A bought pillow block with a centre height of 36.5 mm has to carry a shaft 44.5 mm above a plastic base plate, with a shim pack of 0 to 1 mm, nominally 0.5 mm, for adjustment. This part fills the rest of the gap. From its middle, the block's two M8 bolts come up through the base at ±52.5 mm, and two 6 mm dowels stand 7.3 mm out of the base at ±30 mm. Tightening the pillow block must not squeeze the plastic, and the belt pulls the shaft sideways with up to 155 N at the bearing. The block's foot is 129 x 29 mm; ten pieces are needed a year.

The height follows from the neighbours: 44.5 - 36.5 - 0.5 = 7.5 mm. The shims can then correct by half a millimetre up or down.

The two bolt holes are threaded M8. The bolts are screwed through from below and stand up as studs, so the pillow block's nuts clamp it against this piece and not against the base. That calls for metal, and aluminium 6061 is light and easily tapped.

It is milled to 124 x 24 mm with round ends, 2.5 mm inside the block's foot all round. The underside, outline and holes are cut in one set-up; then the piece is turned over and faced to thickness, which gives the shims a flat seat.

The dowel holes are 6.03 mm with a small lead-in below, so the piece drops on and lifts off by hand. The dowels end 0.2 mm below its top.

CAD program (build123d, mm):

```python
"""Riser. A plain spacer. The pillow block's bolts are screwed through it and stand as studs, so that their nuts don't clamp the base plate."""

from build123d import *

PILLOW_BOLTS = 105
PILLOW_L = 129
PILLOW_W = 29
RISER_T, RISER_INSET, RISER_EDGE = 7.5, 2.5, 0.5
RISER_DOWELS = 60  # apart
DOWEL_SLIP = 6.03
RISER_L, RISER_W = PILLOW_L - 2 * RISER_INSET, PILLOW_W - 2 * RISER_INSET

with BuildPart() as riser:
    with BuildSketch():
        SlotOverall(RISER_L, RISER_W)
    extrude(amount=RISER_T)
    with GridLocations(PILLOW_BOLTS, 0, 2, 1):
        Hole(4)
    with Locations(Rot(180, 0, 0)), GridLocations(RISER_DOWELS, 0, 2, 1):
        CounterSinkHole(DOWEL_SLIP / 2, DOWEL_SLIP / 2 + RISER_EDGE, counter_sink_angle=90)

result = riser.part
```
